Close and carry the free end of a scrubbing roller that turns at 300 rpm in dirty water, with a motor inside its tube that must stay dry. The tube is aluminium, 37 mm inside. Measured outward from its end, a fixed wall with a 13 mm hole lies from 1.5 to 4 mm, and a ball bearing, 8 x 22 x 7 mm, starts at 4 mm with an inner ring 12.5 mm across. An 8 mm steel pin, 24 mm long, ends flush with the bearing's far side and has to be held in the hub. Up to 85 N acts across the pin at the bearing. Adhesive is available for both joints. 3,000 a year.

The hub is a plug, glued into the tube and round the pin, and moulded in PA6-GF30. It is 36.84 mm across, which leaves 0.08 mm all round for adhesive, and 14 mm long with a slight taper that helps it in.

The outer face is a closed disc 2.5 mm thick; with the glued pin it keeps water from the motor. Behind it, an outer ring and a central sleeve are joined by four ribs. A solid plug would sink and go out of round.

A 12 mm boss reaches 3.9 mm outward through the wall's 13 mm hole. It ends 0.1 mm from the bearing and is smaller than the inner ring, so it never rubs on the part that stands still.

The bore is reamed to 8.05 mm so that the pin runs true. It grips about 17 mm of the pin; with 85 N outside that length, the peak pressure on the plastic is about 3 MPa.

The part in CadQuery (millimetres):

```python
"""Idler hub. The tube's end is at z = 0 and z runs into the tube, so the boss points to -z."""

import math
import cadquery as cq

DRAFT = 1
RIB_DRAFT = 0.6
SMALL_COVE = 1.2
ROLLER_HALF = 135
ROLLER_TUBE = (40, 1.5)
HOOD_HALF = 139


def tan(degrees):
    return math.tan(math.radians(degrees))


def rib(u0, u1, v0, v1, tip, root):
    """A drafted rib that has these sizes at its tip."""
    spread = 2 * (tip - root) * tan(RIB_DRAFT)
    return (
        cq.Workplane("XY", origin=((u0 + u1) / 2, (v0 + v1) / 2, root))
        .rect(u1 - u0 + spread, v1 - v0 + spread)
        .workplane(offset=tip - root)
        .rect(u1 - u0, v1 - v0)
        .loft(ruled=True, combine=False)
    )


HUB_L, HUB_BORE, HUB_PLAY = 14, 8.05, 0.08

r = ROLLER_TUBE[0] / 2 - ROLLER_TUBE[1] - HUB_PLAY
boss_end = ROLLER_HALF - HOOD_HALF + 0.1

# Boss, flange, rim and core in one turned profile of (radius, z)
hub = (
    cq.Workplane("XZ")
    .polyline([
        (0, boss_end),
        (6 + boss_end * tan(DRAFT), boss_end),
        (6, 0),
        (r, 0),
        (r - 0.17, HUB_L),
        (r - 2.3, HUB_L),
        (r - 2.5, 2.5),
        (6.8, 2.5),
        (6.5, HUB_L),
        (0, HUB_L),
    ])
    .close()
    .revolve(360, (0, 0, 0), (0, 1, 0))
)

for angle in range(0, 360, 90):
    hub = hub.union(rib(6, r - 1.5, -0.7, 0.7, HUB_L - 1, 2).rotate((0, 0, 0), (0, 0, 1), angle))

# Inside corners of the pockets and the foot of the boss
hub = (
    hub.edges(cq.selectors.BoxSelector((-17, -17, -1), (17, 17, HUB_L - 0.5), boundingbox=True))
    .filter(lambda e: e.Center().z < HUB_L - 2)
    .fillet(SMALL_COVE)
)

bore = cq.Workplane("XY", origin=(0, 0, -5)).circle(HUB_BORE / 2).extrude(HUB_L + 5)

result = hub.cut(bore)
```
